Three small ball bearings steady a long, thin drive rod inside a rotating tube. Something has to keep them apart on the rod.

The rod is 8 mm steel. The bearings are 8 × 12 × 3.5 and start 289 mm from one another. Their inner rings are 9.3 mm across at the face, and the outer rings turn at another speed and must not be touched. The surrounding tube has a 12.02 mm bore. Snap rings at the ends of the stack leave 0.2 mm of play in all. The rod turns at 6,000 rpm and warms by up to 30 K; every gram on it lowers its whirling speed. The spacer has to slide on over the rod's full length. 3,000 pieces a year, two per robot.

289 less the 3.5 mm bearing makes the length 285.5 mm. The outside is 9 mm, so the end face stays on the inner ring. The bore is 8.1 mm, which slides along the rod and leaves a wall of 0.45 mm.

I choose drawn aluminium tube, faced at both ends. It adds about 8 % to the rod's mass per metre, where steel would add 24 %, and the rod keeps a whirling speed of about 11,000 rpm. The price is heat: two such tubes outgrow the steel rod by about 0.2 mm in 30 K, which just uses up the play of the stack. The edges are broken by only 0.1 mm, because a larger chamfer would eat the thin end face.

The part in CadQuery (millimetres):

```python
"""Distance tube."""

import cadquery as cq

MR128 = (8, 12, 3.5)
ROD_SPAN = 289  # with it the rod whirls at 11,000 rpm, and it turns at 6,000 at most

result = (
    cq.Workplane("XY")
    .circle(9 / 2)
    .circle(8.1 / 2)
    .extrude(ROD_SPAN - MR128[2])
    .faces("<Z or >Z")
    .edges()
    .chamfer(0.1)
)
```
